Probes for scanning concrete hang from this plate, at the end of a lift's post. x and y are from the post's axis.

- Above: a clamp block covering x ±35, y −50 to 17, with M5 threads at (27, 9), (27, −40), (−27, −40) and (−27, −9).
- Below: a radar antenna 60 mm square, centred at (0, −12), flat against the plate. Two M4 screws come down through the clamp at (±12.5, −35).
- Above, beside the clamp: a radar head 72 mm square, centred at (100, 0), with M4 threads in its base at (100, ±12.5).
- Other probes use M6 screws on a 25 mm grid. Any one hole may carry 10 kg, and a heavy probe may take the antenna's place.
- A metal sheet beside the radar is unwelcome.
- Concrete dust and damp. Two a year.

Radar rules out a metal sheet, and M6 threads need depth, so I use a 12 mm acetal plate, faced, drilled and tapped. It does not rust and needs no coating. It is 175 x 100 mm and reaches from x = −35 to 140, which covers both clamp and radar head.

Eighteen M6 holes lie on the 25 mm grid. Six of them surround the post, for a heavy probe in place of the antenna.

The radar head's two screws come up from below, among the M6 holes. In plain holes, button heads stand 2.2 mm proud of the underside, and a probe at (100, 0) cannot sit flat. So both holes are countersunk from below, 90° and 9 mm across, for M4 x 20 countersunk screws, which lie flush and reach 8 mm into the radar head. Tighten these two to 0.5 N m only: about 0.6 kN, or 18 MPa under an 8 mm head. Fully tight, an M4 pulls about 4 kN and crushes the acetal.

The antenna overlaps all four clamp screws, so the heads must not stand proud. Counterbores 6.2 mm deep take a 1 mm washer and a 5 mm head, and leave 5.8 mm of plastic under load. With the washers, a 10 kg probe puts under 5 MPa on that plastic. A fully tight M5 pulls about 6 kN, though, which is 110 MPa on a washer's 55 mm² and crushes acetal. So tighten these four to 1 N m only: about 1 kN, or 18 MPa.

The worst case is 10 kg at x = 125. Bending past the clamp screws is 98 N x 98 mm = 9.6 N m, under 6 MPa across the holes. The end sags about 0.9 mm, and more with time. That is the price of plastic.

The part in CadQuery (millimetres):

```python
"""Sensor plate."""

import cadquery as cq

CLEAR = {3: 3.4, 4: 4.5, 5: 5.5, 6: 6.6, 8: 9, 10: 11}
WASHER = {"Plain": (5.3, 10, 1), "Large": (6.4, 18, 1.6), "Thick": (8.4, 23, 4)}


def row(count, pitch):
    return [(k - (count - 1) / 2) * pitch for k in range(count)]


SENSOR_L = 175
SENSOR_W = 100
SENSOR_T = 12
LIFT_W = 70
COLLAR_SCREWS, COLLAR_SINK = [(27, 9), (27, -40), (-27, -40), (-27, -9)], 6.2  # round the post, clear of the clamp's moving jaw at x < 0, y > 0; 10 kg on any hole put under 5 MPa on a washer
ANTENNA_SCREWS = [(x, -35) for x in row(2, 25)]
RADAR_X = 100
RADAR_SCREWS = row(2, 25)
SENSOR_GRID = [(50 + x, y) for x in row(7, 25) for y in row(3, 25) if y or x >= 0]  # six holes lie round the post, for a heavy probe in the antenna's place

# The holes open on the underside; on the YX plane a point is given as (y, x).
plate = (
    cq.Workplane("XY")
    .box(SENSOR_L, SENSOR_W, SENSOR_T, centered=(False, True, False))
    .translate((-LIFT_W / 2, 0, 0))
    .copyWorkplane(cq.Workplane("YX"))
    .pushPoints([(y, x) for x, y in SENSOR_GRID])
    .hole(6)
    .pushPoints([(y, x) for x, y in COLLAR_SCREWS])
    .cboreHole(CLEAR[5], WASHER["Plain"][1] + 1, COLLAR_SINK)
    .pushPoints([(y, x) for x, y in ANTENNA_SCREWS])
    .hole(CLEAR[4])
    .pushPoints([(y, RADAR_X) for y in RADAR_SCREWS])
    .cskHole(CLEAR[4], 9, 90)  # countersunk, so that a probe sits flat over the screws
)

result = plate
```
